Twelve of these a year close the motor end of a positioner's strut and carry its joint. The load runs along the strut, 8.5 kN rated and 10.6 kN at peak, pushing and pulling. The strut moves with the machine, so keep it light.

Datum: the end face of the motor housing. The housing is 100 mm outside and 82 mm in the bore, with six M4 threads on a 91 mm circle, the first at 0 degrees. The screw heads of the motor's brake begin 8 mm inside it; only the magnet on the shaft, 6 mm across, comes nearer, to 5 mm.

The joint's fork has a round foot, 80 mm across, with two flats 70 mm apart at 90 and 270 degrees, seated 10 mm behind the datum. Two M10 screws, 27 mm off the axis at 0 and 180 degrees, reach 16 mm past its foot. A 6 mm dowel, 27 mm off the axis at 270 degrees, fixes its angle.

Inside, an encoder board, 34 mm across, sits 3 mm behind the datum on two M3 screws, 12 mm off the axis at 90 and 270 degrees. It must be centred on the motor's shaft.

Everything here has to line up with the strut's axis, so the cap is a turned part, made in two chuckings from 6061-T6.

On the motor side, a 7 mm long register fits the housing's bore with 0.04 mm of play. On the other side, a rim 2 mm high, 80.1 mm inside, centres the fork's foot. Between foot and register end the body is 17 mm thick. The M10 screws thus get 16 mm of thread, 1.6 times their diameter, which suits aluminium.

Six M4 screws pull the cap to the housing. At peak load they see 10,600/(6 × 8.78) = 201 MPa, well within a class 10.9 screw.

The encoder lies in a 36 mm pocket whose floor is 3 mm behind the housing's end. It is tapped M3 for the board. The dowel's hole is 11 mm deep and doesn't break into the motor.

CAD program (build123d, mm):

```python
"""End cap. Its z runs along the strut's axis toward the motor; the datum, the housing's end face, lies at z = 93."""

import math
from functools import cache
from build123d import *

def polar(radius, angle):
    return radius * math.cos(math.radians(angle)), radius * math.sin(math.radians(angle))


def circle_of(count, radius, start=0):
    return [polar(radius, start + 360 * k / count) for k in range(count)]


def grid(xs, ys):
    return [(x, y) for x in xs for y in ys]


def pair(size):
    return -size, size


CLEAR = {3: 3.4, 4: 4.5, 5: 5.5, 6: 6.6, 8: 9, 10: 11, 12: 13.5, 16: 17.5, 20: 22, 24: 25}
LEAD_IN = 0.5
FORK_DOWEL = (6, 16)
FORK_BACK = 45
FORK_SCREWS = grid([0], pair(27))
FORK_SEAT_D = 80.1
FORK_RIM = 2
FORK_DOWEL_X = 27
FORK_DOWEL_DEPTH = 11
PIN_OFFSET = 38
STRUT_D = 100
STRUT_SCREWS = circle_of(6, 45.5)
CAP_Z = PIN_OFFSET + FORK_BACK
CASE_Z = 93
CAP_END = 100
REAR_BORE = 82
SENSOR_D = 34
SENSOR_Z = 90
SENSOR_SCREWS = grid([0], pair(12))
END_CAP = [(0, CAP_Z), (FORK_SEAT_D / 2, CAP_Z), (FORK_SEAT_D / 2, CAP_Z - FORK_RIM, LEAD_IN), (STRUT_D / 2, CAP_Z - FORK_RIM, LEAD_IN), (STRUT_D / 2, CASE_Z, LEAD_IN),
           (REAR_BORE / 2 - 0.02, CASE_Z), (REAR_BORE / 2 - 0.02, CAP_END, LEAD_IN), (SENSOR_D / 2 + 1, CAP_END, LEAD_IN), (SENSOR_D / 2 + 1, SENSOR_Z), (0, SENSOR_Z)]
HIGH = (Align.CENTER, Align.CENTER, Align.MAX)
CUT = Mode.SUBTRACT


def top(z):
    return Plane.XY.offset(z)


def under(z):
    return Plane((0, 0, z), x_dir=(1, 0, 0), z_dir=(0, 0, -1))


def flipped(points):
    return [(x, -y) for x, y in points]


def spots(face, points):
    return [face.location * Pos(*p) for p in points]


def holes(face, points, d, depth):
    """Holes sunk into a face; a thread is a hole of its major diameter."""
    with Locations(*spots(face, points)):
        Cylinder(d / 2, depth, align=HIGH, mode=CUT)


def outline(corners, plane=Plane.XY):
    """A sketch through corners; a third number rounds the corner."""
    with BuildSketch() as sketch:
        Polygon(*[c[:2] for c in corners], align=None)
        for c in corners:
            if len(c) > 2:
                fillet(sketch.vertices().sort_by_distance((*c[:2], 0))[0], c[2])
    return plane * sketch.sketch


def chamfered(corners):
    """The points of a turned outline, with its chamfers."""
    points = []
    for before, corner, after in zip(corners[-1:] + corners[:-1], corners, corners[1:] + corners[:1]):
        if len(corner) == 2:
            points.append(corner)
            continue
        for other in (before, after):
            share = corner[2] / math.dist(corner[:2], other[:2])
            points.append(tuple(a + (b - a) * share for a, b in zip(corner[:2], other[:2])))
    return points


def turned(corners, plane=Plane.XY, mode=Mode.ADD):
    """Revolves an outline about the plane's normal."""
    revolve(plane * outline(chamfered(corners), Plane.XZ), Axis(plane.origin, plane.z_dir), mode=mode)


STRUT_FORK_SCREWS = [(y, x) for x, y in FORK_SCREWS]
STRUT_FORK_DOWELS = [(0, -FORK_DOWEL_X)]


@cache
def make_end_cap():
    with BuildPart() as part:
        turned(END_CAP)
        holes(top(CASE_Z), STRUT_SCREWS, CLEAR[4], CASE_Z - CAP_Z + FORK_RIM)
        holes(top(CAP_END), STRUT_FORK_SCREWS, 10, CAP_END - CAP_Z)
        holes(under(CAP_Z), flipped(STRUT_FORK_DOWELS), FORK_DOWEL[0], FORK_DOWEL_DEPTH)
        holes(top(SENSOR_Z), SENSOR_SCREWS, 3, SENSOR_Z - CAP_Z)
    return part.part


result = make_end_cap()
```
